A drone's anticlockwise propeller blade, 712 mm in radius, is a solid aerofoil. Moulded at once it would sink and hold voids, so a core is made first and the blade is moulded round it in PA6-GF30.

- Blade sections, as radius: leading edge (across, up), trailing edge, thickness, in mm:
 125: (25, 4), (-33, -8), 12.5
 230: (34, 10), (-51, -16), 10.5
 400: (35, 13), (-35, -4), 8
 600: (30, 14), (-19, 4), 5.2
- They are thickest about a quarter of the chord back.
- A metal root insert, 5 mm thick and 29 mm wide, lies flat, centred on (0, 0) across and up, and ends at radius 104, with a slot in the middle of that end. Its slot is a dovetail 4 mm long, 5 mm wide at the mouth and 8 mm inside.
- The core must stay in place under injection pressure, without leaving holes in the blade.
- It must become one with the blade.
- 6,000 a year.

The core has to bond to the blade and move with it, so it is the same glass-filled nylon, injection moulded and preheated before the second shot.

It follows the blade's twist and camber from the insert's end to radius 590; beyond that the blade is thin enough alone. At radius 125 it is 3.9 mm thick, which leaves 4.3 mm of skin on each face. Farther out it thins to 2.3 mm. It lies toward the leading edge, where the section is thick, and narrows from about three quarters of the chord to under half.

A dovetail as thick as the insert hooks into its slot, so the two go into the mould as one piece.

Forty round pips, 3 to 4 mm across, stand up to both faces of the blade, in twenty pairs 24 mm apart from radius 125 to 580. They hold the core between the mould's halves and end flush with the surface, so no support pins are needed and no holes remain.

The core needs so many because it is thin. If the outermost pips were at radius 500, its last 90 mm would not be held. The skin at the end is only 1.5 mm thick, and a pressure difference of a hundredth of a bar bends a free strip 90 mm long and 2.3 mm thick that far (at 5,000 MPa; warm nylon is softer still). Nor would pips 100 mm apart be close enough farther in: between radius 400 and 500, half a bar bends the strip through the 2.5 mm of skin even if it is clamped at both pips, and melt that runs ahead on one face can press harder than that.

One pip of each pair lies ahead of the middle of the core's width and the other behind it. Single pips that changed sides would leave each edge free over 48 mm, and a strip twice as long bends sixteen times as far. Behind its middle the core is about 1.9 mm thick. Even as a loose strip that only rests on the pips, it bends there under a whole bar by 5 x 0.1 x 24^4 / (384 x 5,000 x 1.9^3 / 12) = 0.15 mm between pairs, and its edges, up to 14 mm beyond the pips, by about as much again. The first blades must be sawn through between pips to see that the core has stayed in place.

The model, in FreeCAD:

```python
"""Spar CCW. x = 0 is the blade's bolt, at radius 58; x runs outward, y toward the leading edge, z up. The tang is the metal root insert."""

import FreeCAD as App
import Part
from FreeCAD import Vector

BOTH = (1, -1)
BLADE_BOLT = 58
BLADE_ROWS = [(70, 15, -15, 0, 0, 13.4, 1), (92, 16, -17, 1, -1, 13.4, 0.85), (125, 25, -33, 4, -8, 12.5, 0.3), (170, 33, -54, 8, -20, 11.5, 0), (230, 34, -51, 10, -16, 10.5, 0), (300, 35, -44, 11, -10, 9.5, 0),
              (400, 35, -35, 13, -4, 8, 0), (500, 33, -27, 14, 0.5, 6.8, 0), (600, 30, -19, 14, 4, 5.2, 0), (670, 23, -15, 13.5, 6, 3.8, 0), (712, 12, -14, 12, 7.5, 2.4, 0)]
FOIL = [(0, 0, 0), (0.03, 0.45, 0.4), (0.11, 0.84, 0.8), (0.26, 1, 0.97), (0.5, 0.78, 1), (0.74, 0.4, 0.97), (0.89, 0.16, 0.8), (0.97, 0.045, 0.4), (1, 0, 0)]      # share of the chord; of the thickness in the foil and in the oval
CAMBER, BLADE_EDGE = 0.05, 1.2
BLADE_SKIN = 4.3
SPAR_LEAST = 2.3
SPAR_END = 590
SPAR_SPANS = [(0.08, 0.84), (0.06, 0.71), (0.06, 0.68), (0.06, 0.64), (0.07, 0.6), (0.09, 0.54), *[(0.11, 0.48)] * 3]      # shares of the chord, from the third row on
TANG_T = 5
TANG_W = 29
TANG_L = 46
SPAR_HOOK = (4, 5, 8)
SPAR_PIPS = (0.25, 0.75), 20, 24      # shares of the spar's width; number of pairs and their pitch, from the third row on


def spline(points, **options):
    curve = Part.BSplineCurve()
    curve.interpolate(Points=points, **options)
    return curve.toShape()


def camber_line(row, t):
    radius, lead, trail, lead_z, trail_z, *_ = row
    arch = CAMBER * min(lead - trail, 3 * max(lead - trail - 30, 0))
    return Vector(radius - BLADE_BOLT, lead + (trail - lead) * t, lead_z + (trail_z - lead_z) * t + 4 * arch * t * (1 - t))


def foil(row, span=(0, 1), thickness=None, land=BLADE_EDGE):
    """A cambered section over a span of the chord, with a land at both edges."""
    half = lambda thin, oval: (land + ((thickness or row[5]) - land) * (thin + (oval - thin) * row[6])) / 2
    faces = [[camber_line(row, span[0] + (span[1] - span[0]) * t) + Vector(0, 0, side * half(thin, oval)) for t, thin, oval in FOIL] for side in BOTH]
    upper, lower = (spline(points, Parameters=[float(t) for t, *_ in FOIL]) for points in faces)
    return Part.Wire([upper, Part.makeLine(faces[0][-1], faces[1][-1]), lower, Part.makeLine(faces[1][0], faces[0][0])])


def loft(sections):
    """A smooth solid through the sections."""
    return Part.makeLoft(sections, True, False, False, 8)


def blade_loft():
    return loft([foil(row) for row in BLADE_ROWS])


def spar_loft():
    """It starts flat, at the tang's end."""
    start = foil((BLADE_BOLT + TANG_L, TANG_W / 2 - 0.2, 0.2 - TANG_W / 2, 0, 0, TANG_T - 0.6, 1), land=0.6 * TANG_T)
    depths = [max(row[5] - 2 * BLADE_SKIN, SPAR_LEAST) for row in BLADE_ROWS[2:]]
    spar = loft([start, *(foil(row, span, depth, 0.7 * depth) for row, span, depth in zip(BLADE_ROWS[2:], SPAR_SPANS, depths))])
    return spar.common(Part.makeBox(SPAR_END - BLADE_BOLT, 200, 200, Vector(0, -100, -100)))


def spar_hook():
    length, neck, head = SPAR_HOOK
    points = [(TANG_L, neck / 2), (TANG_L - length, head / 2), (TANG_L - length, -head / 2), (TANG_L, -neck / 2)]
    corners = [Vector(x, y, -TANG_T / 2) for x, y in points]
    return Part.Face(Part.makePolygon([*corners, corners[0]])).extrude(Vector(0, 0, TANG_T))


def pip_places():
    """Along two lines in the middle of the spar's thickness, so that neither of its edges is free to bend."""
    shares, pairs, pitch = SPAR_PIPS
    lines = [spline([camber_line(row, start + (end - start) * share) for row, (start, end) in zip(BLADE_ROWS[2:], SPAR_SPANS)]) for share in shares]
    return [line.valueAt(line.getParameterByLength(k * pitch)) for line in lines for k in range(pairs)]


def spar_stock():
    """Its pips centre it in the second mould; here they still overrun the blade's faces, to which make_spar_ccw trims them."""
    pip = Part.makeCone(1.5, 2, 8, Vector(0, 0, -8)).fuse(Part.makeCone(2, 1.5, 8))
    return spar_loft().multiFuse([spar_hook(), *(pip.translated(place) for place in pip_places())])


def make_spar_ccw():
    return spar_stock().common(blade_loft())


result = make_spar_ccw()
Part.show(result)
```
